- Gives a push screw its thread. The screw sets how deep a pinion meshes with its rack.
- Datum: the pinion's axis; x away from the rack, y along it, z from the underside of the sliding plate that carries the pinion.
- Sliding plate: 20 mm thick, edge at x = 62.5 in mesh. It must be able to back off 7.5 mm.
- The M8 push screw presses on that edge at y = 0, z = 10, and has a lock nut outside.
- Fixed hanger overhead: underside at z = 20, M8 threads at x = 82.5, y = ±22, back face at x = 95.
- Load: the teeth push back with 2.3 kN at peak.
- 60 a year, set once at assembly and after drive changes.

A short length of C45 flat bar does this job: sawn to 70 mm, drilled, tapped and blackened. Its 25 x 20 mm section follows from the gap. It reaches from x = 70, where the backed-off plate just touches it, to the hanger's back face, where the lock nut seats. Being 20 mm high, it puts the screw's axis at the plate's mid-thickness.

The M8 thread runs through all 25 mm, three diameters, so repeated setting will not wear it out.

Two 9 mm holes take the screws up into the hanger. They must hold 2.3 kN by friction: two M8 at about 17 kN each and 0.12 give 4.1 kN. At 44 mm spacing they leave 13.5 mm of steel on each side of the push screw.

The model, in build123d:

```python
"""Adjusting block. Here x = 0 is the block's own middle, 82.5 from the pinion's axis; y and z start at the brief's datum."""

import math
from build123d import *

SIDES = (1, -1)  # toward +y, toward -y
CLEAR = {4: 4.5, 5: 5.5, 6: 6.6, 8: 9, 10: 11, 12: 13.5}  # clearance holes, ISO 273 medium
HANGER_TO = 95
ADJUSTER_T, ADJUSTER_L, ADJUSTER_H, ADJUSTER_PITCH = 25, 70, 20, 44
ADJUSTER_X = HANGER_TO - ADJUSTER_T / 2
X, Y, Z = Vector(1, 0, 0), Vector(0, 1, 0), Vector(0, 0, 1)
UP, DOWN = (Align.CENTER, Align.CENTER, Align.MIN), (Align.CENTER, Align.CENTER, Align.MAX)


def at(x, y, z, up=Z, along=None):
    """A place whose own z points up, and whose own x points along."""
    return Location(Plane((x, y, z), x_dir=along or (Y if abs(up.X) > 0.5 else X), z_dir=up))


def holes(places, d, depth, point=False):
    """Holes that go in against each place's own z; point: a blind hole ends in a drill's 118 degree cone."""
    with BuildPart(mode=Mode.PRIVATE) as drills:
        with Locations(*places):
            Cylinder(d / 2, depth, align=DOWN)
            if point:
                with Locations((0, 0, -depth)):
                    Cone(0, d / 2, d / 2 * math.tan(math.radians(31)), align=DOWN)
    return drills.part


ADJUSTER_SCREWS = [(ADJUSTER_X, s * ADJUSTER_PITCH / 2) for s in SIDES]

with BuildPart() as block:
    Box(ADJUSTER_T, ADJUSTER_L, ADJUSTER_H, align=UP)
    with Locations(*[(0, y) for _, y in ADJUSTER_SCREWS]):
        Hole(CLEAR[8] / 2)
    add(holes([at(ADJUSTER_T / 2, 0, ADJUSTER_H / 2, X)], 8, ADJUSTER_T), mode=Mode.SUBTRACT)

result = block.part
```
